Three magnet rows sit end to end on a servo motor's shaft. Each row needs a core that carries its eight magnets and closes their flux, and all three cores should be one part number.

From the shaft axis: the seat is 28.04 mm in diameter, with one 4 mm wide key whose top stands at 15.5 mm radius. The magnets are arcs of 24.5 mm inner radius, 42° wide and 25.4 mm long, glued on at 45° pitch; they must not creep together while the glue sets. They are magnetised only when all three rows are on the shaft and wrapped with a band. To cancel cogging, each row has to stand 5° further round than the one before.

Peak torque is 19.8 N m over the three, speed up to 5000 rpm, and the rotor gets hot. The cores go on from one end. We use 12,000 a year.

A constant section with ribs and keyways, 12,000 times a year, is a powder-metal part: pressed and sintered steel, which also carries flux. Only the bore is finished afterwards.

The skew comes from three keyways, at −130°, 0° and +130°. Since 130 = 3 × 45 − 5, moving to the next keyway shifts the magnet pattern by 5°. Three pitches would also swap north and south, but the magnets get their poles only afterwards, all rows together. One part serves all three rows.

The outside is 49 mm, to match the magnets. Eight ribs, 1.1 mm wide and 0.6 mm high, fill most of the 1.28 mm gap between arcs and space them while the glue sets.

The bore is 28.015 mm, 0.025 mm tight, a light fit because sintered steel bears less tension. Each hub carries 6.6 N m. Even 5 MPa of pressure on some 1,930 mm² with friction of 0.12 holds 16 N m, so the key only clocks. A 0.5 mm chamfer at one end leads it on.

The model, in FreeCAD:

```python
"""Rotor hub."""

import FreeCAD as App
import Part
from FreeCAD import Vector

LEAD_IN = 0.5
POLES, ROWS, ROW_L, ROW_SKEW = 8, 3, 25.4, 5
HUB_D = 49
POLE_RIB_W, POLE_RIB_H = 1.1, 0.6  # space the magnets, which are magnetised only after wrapping
HUB_KEY_W = 4
HUB_KEYWAY_HUB = 1.8
HUB_KEYWAYS = [(row - 1) * (3 * 360 / POLES - ROW_SKEW) for row in range(ROWS)]  # each row takes another of the hub's keyways, which gives the skew
SEAT_D = 28
HUB_BORE = SEAT_D + 0.015  # SEAT_D is nominal: on the shaft's 28.04 this is 0.025 tight, a light fit, as sintered steel bears less

ORIGIN, Z = Vector(0, 0, 0), Vector(0, 0, 1)


def half_section(*points):
    """A profile of (diameter, z) points, to revolve about z."""
    corners = [Vector(0, d / 2, z) for d, z in points]
    return Part.Face(Part.makePolygon(corners + corners[:1]))


# A magnet lies on +y, between two ribs.
rib = Part.makeBox(2 * POLE_RIB_H, POLE_RIB_W, ROW_L, Vector(HUB_D / 2 - POLE_RIB_H, -POLE_RIB_W / 2, 0))
rib = rib.makeFillet(0.3, [e for e in rib.Edges if e.Length > ROW_L - 0.01 and e.CenterOfMass.x > HUB_D / 2])
ribs = [rib.rotated(ORIGIN, Z, (i + 0.5) * 360 / POLES) for i in range(POLES)]

keyway_h = SEAT_D / 2 + HUB_KEYWAY_HUB
keyway = Part.makeBox(HUB_KEY_W + 0.05, keyway_h, ROW_L, Vector(-(HUB_KEY_W + 0.05) / 2, 0, 0))
keyway = keyway.makeFillet(0.3, [e for e in keyway.Edges if e.Length > ROW_L - 0.01 and e.CenterOfMass.y > keyway_h / 2])
keyways = [keyway.rotated(ORIGIN, Z, angle) for angle in HUB_KEYWAYS]

bore = half_section(
    (0, 0), (HUB_BORE + 2 * LEAD_IN, 0), (HUB_BORE, LEAD_IN), (HUB_BORE, ROW_L), (0, ROW_L)
).revolve(ORIGIN, Z, 360)

hub = Part.makeCylinder(HUB_D / 2, ROW_L).rotated(ORIGIN, Z, 180 / POLES)  # its seam lies under a rib
hub = hub.fuse(ribs).removeSplitter()
hub = hub.cut(bore).cut(keyways)

result = hub
Part.show(result)
```
